A robot's waist turns more than a full circle, so its end stop works through a loose slider that something on the turning side has to push. That something sits under the reducer's turning ring, which reaches to 55 mm radius and has an M5 thread at 49.25 mm radius with a 5 mm dowel 10° to each side, each standing 8 mm out of the face. Measured down from that face, a fixed boss begins at 10 mm and the slider fills 0.5 to 17 mm, between radii of 47.8 and 64.7 mm, with corners rounded to 2.5 mm; the reducer's fixed ring reaches out to 42.5 mm radius. In the worst crash the slider pushes back with 165 N m, in either direction, in a greased track. Yearly need: 400.

The blow must go through the dowels and not the screw. At 49.25 mm radius, 165 N m is 3.35 kN, which shears two 5 mm dowels with 85 MPa. I mill the dog from C45, because its end faces take this force on a flat patch of only about 9 × 4 mm.

- **Plan:** a 30° piece of a ring, from 43.5 to 55 mm radius. It clears the fixed ring by 1 mm and ends flush with the turning ring.
- **Height:** 9.5 mm, which leaves 0.5 mm above the boss and covers nearly all the slider's height that can be reached.
- **Dowel holes:** 5.1 mm, so that the dog slips over both dowels. Until the play closes, one dowel may carry the whole force, at 170 MPa.
- **Screw:** a 9 mm counterbore sinks the M5 head 0.5 mm below the face, clear of the boss, with 4 mm of steel under it.

CAD program (OpenSCAD, mm):

```openscad
// Stop dog of the waist (J1), drawn upside down: z runs down from the turning ring's face, and the origin lies on the waist's axis.

$fn = 96;
eps = 0.01;

PILOT_DEPTH = 2;
CLEAR = 5.5;
length = 34;
ring = 22;
RUNNING_GAP = 0.5;

inner = 43.5;
outer = 55;
screw = 5;
counterbore = 9;
pin = 5;
DOG_HALF = 15;
DOG_PINS = [-10, 10];
DOG_PLAY = 0.1;
corner = 0.8;

// A dog's height, and the seat of its screw's head.
height = length - ring - PILOT_DEPTH - RUNNING_GAP;
head = height - screw - RUNNING_GAP;


// A piece of a ring with rounded corners, half an angle to each side of its middle.
module sector(inner, outer, half, r) {
    reach = 2 * outer;
    offset(r = r) offset(delta = -r)
        intersection() {
            difference() {
                circle(r = outer, $fn = 360);
                circle(r = inner, $fn = 360);
            }
            polygon([
                [0, 0],
                [reach * cos(half), -reach * sin(half)],
                [reach * cos(half), reach * sin(half)]
            ]);
        }
}

module holes(angles, diameter, start, end) {
    for (angle = angles)
        rotate([0, 0, angle])
            translate([(inner + outer) / 2, 0, start])
                cylinder(d = diameter, h = end - start);
}


difference() {
    linear_extrude(height = height)
        sector(inner, outer, DOG_HALF, corner);
    holes(DOG_PINS, pin + DOG_PLAY, -eps, height + eps);
    holes([0], CLEAR, -eps, head + eps);
    holes([0], counterbore, head, height + eps);
}
```
